This link joins the shoulder and elbow joints of a tabletop robot arm. 3,000 are needed a year.

- Shoulder port: end face at z = 0, bore 82 H7, 8.7 deep. Ten 3.4 mm radial holes lie 4.3 below the face, the first at 18°. Slots 4.03 wide at 36° and 180° set the angle.
- Elbow port, facing the first: end face at z = 134.65, bore 67 H7, 7.7 deep. Eight 3.4 mm radial holes lie 3.8 inside it, the first at 22.5°. Slots 4.03 wide at 180° and 315°.
- The ports are 90 and 75 mm across outside; the link should run into them smoothly.
- A 1 mm O-ring lies in the floor corner of each port and must be squeezed.
- Bending moment 37 N m steady, 56 N m peak.
- Ten power wires and a bus pair pass inside with their plugs on.
- Low weight and high stiffness; splashes and handling.

Two bores in line and a light, stiff span between them suit a turned part. I use 6061-T6 thick tube, drilled in a jig and anodised. A casting would need a tool and still be turned at both ends.

The span is 66 mm across with a 4 mm wall. Its section modulus is 11,400 mm³, so 56 N m gives 5 MPa. Strength is ample, and the diameter serves stiffness and leaves a 58 mm way for the plugs.

Short cones lead out to 90 and 75 mm. The spigots have 0.04 mm of play a side and end 0.1 short of the port floors. A 1.3 mm chamfer on each tip squeezes the O-ring into its corner.

The large spigot is bored out to a 5 mm wall to save weight; the small one keeps the straight bore. Both take radial M3 threads, and two reamed holes for pressed 4 mm dowels that run in the slots.

The part in CadQuery (millimetres):

```python
"""Upper arm tube."""

import math
import cadquery as cq

UPPER_ARM = 243.65
PORT_WALL = 4
SCREW_SEAT = 2.5  # below the port's outside
SPIGOT_PLAY = 0.04  # a side
SPIGOT_WALL, SPIGOT_PAST_BAND = 5, 0.6
KEY_D = 4
O_RING_SEAT = 1.3
LEAD_IN = 0.4
DOWEL_PRESS = 0.02


class JointSize:
    """One of three joint sizes. Its origin is where the joint's axis (z, toward the cap) meets the side port's axis (x)."""

    def __init__(self, r, port, band, screws):
        self.r, self.port, self.screws = r, port, screws
        self.bore = r - PORT_WALL
        self.spigot = band + SPIGOT_PAST_BAND
        self.key_angles = (360 / screws, 180)  # uneven, so that a link goes on one way only


LARGE = JointSize(r=45, port=60, band=8, screws=10)
MEDIUM = JointSize(r=37.5, port=49, band=7, screws=8)
UPPER_TUBE_R = 33
TUBE_WALL = 4
TUBE_COLLAR, TUBE_FLARE_ANGLE = 3.5, 48
UPPER_TUBE = UPPER_ARM - LARGE.port - MEDIUM.port
EASED = (cq.Sketch.chamfer, LEAD_IN)


def half_section(*corners):
    """The sketch of a round piece: corners (radius, z), each followed by chamfer or fillet and its size if it has one."""
    points = [corner[:2] for corner in corners]
    section = cq.Sketch().polygon([*points, points[0]])
    for r, z, treat, size in (corner for corner in corners if len(corner) > 2):
        section.reset().vertices(cq.selectors.NearestToPointSelector((r, z, 0)))
        treat(section, size)
    return section.reset()


def spaced(count):
    return [(k + 0.5) * 360 / count for k in range(count)]


def radial_hole(j, outer_r, depth, hole_r, angle):
    """A hole drilled inward from outer_r, halfway along the spigot."""
    return (
        cq.Workplane("YZ", origin=(outer_r, 0, -j.spigot / 2))
        .circle(hole_r)
        .extrude(-depth)
        .rotate((0, 0, 0), (0, 0, 1), angle)
        .val()
    )


def spigot_cuts(j):
    """The radial M3 threads and reamed dowel holes of a spigot whose shoulder is z = 0."""
    threads = [radial_hole(j, j.r - SCREW_SEAT, SPIGOT_WALL + 3, 1.5, angle) for angle in spaced(j.screws)]
    dowels = [radial_hole(j, j.bore, SPIGOT_WALL + 1, (KEY_D - DOWEL_PRESS) / 2, angle) for angle in j.key_angles]
    return cq.Workplane(obj=cq.Compound.makeCompound(threads + dowels))


def flared_end(j, tube_r):
    """Outer and inner corners of a tube's end, from its spigot's tip inward; z = 0 is the shoulder."""
    flare = TUBE_COLLAR + round((j.r - tube_r) / math.tan(math.radians(TUBE_FLARE_ANGLE)))
    spigot, bore = j.bore - SPIGOT_PLAY, tube_r - TUBE_WALL
    outer = [
        (spigot, -j.spigot, cq.Sketch.chamfer, O_RING_SEAT),
        (spigot, 0),
        (j.r, 0),
        (j.r, TUBE_COLLAR, cq.Sketch.fillet, 2),
        (tube_r, flare, cq.Sketch.fillet, 6),
    ]
    if j.bore - SPIGOT_WALL <= bore:
        return outer, [(bore, -j.spigot, *EASED)]
    return outer, [(j.bore - SPIGOT_WALL, -j.spigot, *EASED), (j.bore - SPIGOT_WALL, TUBE_COLLAR + 2), (bore, flare)]


near, far = flared_end(LARGE, UPPER_TUBE_R), flared_end(MEDIUM, UPPER_TUBE_R)
far = [[(r, UPPER_TUBE - z, *edge) for r, z, *edge in corners] for corners in far]

tube = (
    cq.Workplane("XZ")
    .placeSketch(half_section(*near[0], *far[0][::-1], *far[1], *near[1][::-1]))
    .revolve(360, (0, 0, 0), (0, 1, 0))
    .cut(spigot_cuts(LARGE))
    .cut(spigot_cuts(MEDIUM).rotate((0, 0, 0), (1, 0, 0), 180).translate((0, 0, UPPER_TUBE)))
)

result = tube
```
